One sheet of the magnetic core that carries a servo motor's winding. All sizes from the shaft axis.

- Rotor: 8 poles, 72.8 mm outside, up to 4,500 rpm.
- Housing: aluminium, bore 122 H7, put on at 160 °C; it must still grip at 100 °C with 66 N m of peak torque.
- Winding: twelve coils, each round its own tooth, 34 turns of 1.38 mm wire. Insulation takes 0.5 mm all round the slot.
- The winding needle is 2.4 mm wide and enters from the bore.
- Iron loss heats a motor without a fan, so it must be low.
- 4.2 million sheets a year, 420 to a motor.

Eight poles at 4,500 rpm make 300 Hz in the iron, so the sheet is thin: 0.35 mm M270-35A. At millions a year it comes from a progressive die, on strip coated with bonding varnish. Bore and rim are cut at one station so that they run true.

The bore is 74 mm, which leaves 0.6 mm to the rotor. The rim is 122.2 mm; the 0.2 mm of interference still leaves some grip when the aluminium has grown at 100 °C.

The twelve teeth have parallel sides 10 mm apart, so their flux density stays even. A tooth's flux splits both ways in the yoke, but not always evenly: with neighbouring teeth 120° apart in phase, the yoke's peak is 1/√3 of a tooth's. To run no denser than the teeth it needs 5.8 mm; about 6 mm is left behind the slot corners, so there is little to spare. The slots reach a radius of 54.5 mm, deep enough for ten wires in the first layer. Their 3.5 mm mouths pass the needle with 0.55 mm a side.

CAD program (build123d, mm):

```python
"""Stator lamination."""

import math
from build123d import *

STATOR_SHRINK = 0.2  # the housing goes on at 160 C; in the largest bore 0.05 is left at 100 C, which holds 1000 N m
STATOR_D = 122
SLOTS, STATOR_BORE = 12, 74
STATOR_SHEET = 0.35
TOOTH_W, TOOTH_ROOT, SLOT_FLOOR, SLOT_OPENING, SLOT_R, TIP_BEND = 10, 39.4, 54.5, 3.5, 1, 60


def tan(degrees):
    return math.tan(math.radians(degrees))


def outline(points, plane=Plane.XY):
    """A face through (u, v) corners; a third number rounds that corner."""
    anticlockwise = sum(a[0] * b[1] - a[1] * b[0] for a, b in zip(points, points[1:] + points[:1])) > 0
    with BuildSketch() as face:
        with BuildLine():
            Polyline(*[p[:2] for p in (points if anticlockwise else points[::-1])], close=True)
        make_face()
        for u, v, radius in (p for p in points if len(p) == 3):
            fillet(face.vertices().sort_by_distance((u, v, 0))[0], radius)
    return plane * face.sketch.face()


def slot_corners():
    """A slot about +y between parallel-sided teeth, closed to a point under its opening."""
    half = math.radians(180 / SLOTS)
    floor = SLOT_FLOOR * math.tan(half) - TOOTH_W / 2 / math.cos(half)
    x, y = TOOTH_ROOT * math.sin(half) - TOOTH_W / 2 * math.cos(half), TOOTH_ROOT * math.cos(half) + TOOTH_W / 2 * math.sin(half)
    return [(0, y - x / tan(TIP_BEND + 180 / SLOTS)), (x, y, SLOT_R), (floor, SLOT_FLOOR, SLOT_R), (-floor, SLOT_FLOOR, SLOT_R), (-x, y, SLOT_R)]


def slotted_ring(outside, bore):
    with BuildSketch() as ring:
        Circle(outside / 2)
        Circle(bore / 2, mode=Mode.SUBTRACT)
        with PolarLocations(0, SLOTS, 180 / SLOTS):
            add(outline(slot_corners()), mode=Mode.SUBTRACT)
        with PolarLocations(STATOR_BORE / 2, SLOTS, 180 / SLOTS):
            Rectangle(6, SLOT_OPENING, mode=Mode.SUBTRACT)
    return ring.sketch.face()


with BuildPart() as lamination:
    extrude(slotted_ring(STATOR_D + STATOR_SHRINK, STATOR_BORE), STATOR_SHEET)

result = lamination.part
```
